- Arc-resisting end for one finger of a circuit breaker's tulip contact.
- Six copper-alloy fingers form a ring, 22 mm inside and 35 mm outside, with 1 mm slits between them. One tip is joined to each finger's end face.
- A 20 mm pin with a rounded end enters the ring at up to 3 m/s; springs press each finger on it with 65 N.
- As the contacts part, an arc of up to 40 kA starts here.
- Above the finger ends there are 16 mm of free height, in SF6.
- The slits must stay open, so that each finger springs by itself.
- 5400 a year.

An arc of 40 kA would soon melt plain copper, so the tip is tungsten-copper: tungsten holds its shape while copper carries current and heat. Such a material is made from powder anyway. With 5400 like pieces a year, a press tool pays, and each tip is pressed to shape, sintered and infiltrated instead of being cut from a ring.

It is a 60° sector with its flanks set back 0.5 mm, so neighbours keep the 1 mm slit. Its foot matches the finger's end, from 22 to 35 mm diameter, which gives the braze its full face. Over the first 3 mm the bore narrows to 19.96 mm, so that the tip and not the finger touches the pin.

The tip is 14 mm high, 2 mm short of the space above. A 4 mm radius at the inner mouth leads the pin in, and a 3 mm radius outside avoids a sharp edge in the electric field.

The model, in OpenSCAD:

```openscad
// Tulip tip. Pressed, sintered and infiltrated; one is brazed on each finger of the tulip.

$fn = 192;
eps = 0.01;

function polar(radius, angle, about = [0, 0]) = about + radius * [cos(angle), sin(angle)];

// Points of a quarter circle, counterclockwise from an angle
function quarter(radius, start, about) =
    let (steps = $fn / 4)
    [for (k = [0 : steps]) polar(radius, start + 90 * k / steps, about)];

TULIP_D = 35;
TULIP_BORE = 22;
TULIP_TIP = 14;
TULIP_GRIP = 0.04;
ARC_PIN_D = 20;

// A ring of contact fingers
FINGER_COUNT = 6;
FINGER_SLIT = 1;

head = TULIP_D / 2;
root = TULIP_BORE / 2;
grip = (ARC_PIN_D - TULIP_GRIP) / 2;
span = 360 / FINGER_COUNT;
apex = [FINGER_SLIT / 2 / sin(span / 2), 0];

head_round = 3;
grip_round = 4;

// The outline (radius, z) of a piece that is round about z.
module half_section() {
    polygon(concat(
        [[root, 0], [head, 0]],
        quarter(head_round, 0, [head - head_round, TULIP_TIP - head_round]),
        quarter(grip_round, 90, [grip + grip_round, TULIP_TIP - grip_round]),
        [[grip, 3]]
    ));
}

module tip() {
    intersection() {
        rotate_extrude() half_section();
        translate([0, 0, -eps])
            linear_extrude(TULIP_TIP + 2 * eps)
                polygon([apex, polar(TULIP_D, -span / 2, apex), polar(TULIP_D, span / 2, apex)]);
    }
}

tip();
```
